60,000 a year, three to a brake. These posts hold a magnet yoke and a fixed plate apart, and so set the brake's air gap.

Between the two faces lie a lining disc 4.0 thick and an armature 2.9 thick, and the armature needs 0.1 of free travel. The gap must stay within 0.08 to 0.12.

Each post stands on a 22.75 radius round the brake's axis. An M2.5 screw runs through it from plate to yoke and clamps it with about 1 kN. The disc turns inside, at 19.5 radius; the yoke's rim is at 25.5. The armature is notched round the posts, slides along them, and leans on them with 15 N each when the brake holds.

The length follows from the stack: 4.0 + 2.9 + 0.1 = 7.0 mm. A hundredth of a millimetre here is a tenth of the air gap, so the ends are ground and the finished posts are sorted by length.

The blank is cold-formed from C10C wire as a cup and then pierced, which wastes little steel at 60,000 a year and leaves a smooth outside for the armature to slide on. Zinc plating protects it.

The bore is 2.7 mm, 0.1 mm clear all round the screw. With a 4.5 mm outside the wall is 0.9 mm and the section 10.2 mm², so 1 kN of clamping gives 98 MPa. The post then stays 1 mm clear of the turning disc and 0.5 mm inside the yoke's rim. The 15 N side load is small beside the clamping force.

The part in FreeCAD (millimetres):

```python
"""Spacer."""

import FreeCAD as App
import Part
from FreeCAD import Vector

ARMATURE_T = 2.9
DISC_T = 4
BRAKE_GAP = 0.1  # when new; spacers are graded for 0.08 to 0.12, and the wear limit is 0.22
SPACER_D, SPACER_BORE, SPACER_L = 4.5, 2.7, DISC_T + ARMATURE_T + BRAKE_GAP

spacer = Part.makeCylinder(SPACER_D / 2, SPACER_L).cut(
    Part.makeCylinder(SPACER_BORE / 2, SPACER_L)
)

result = spacer
Part.show(result)
```
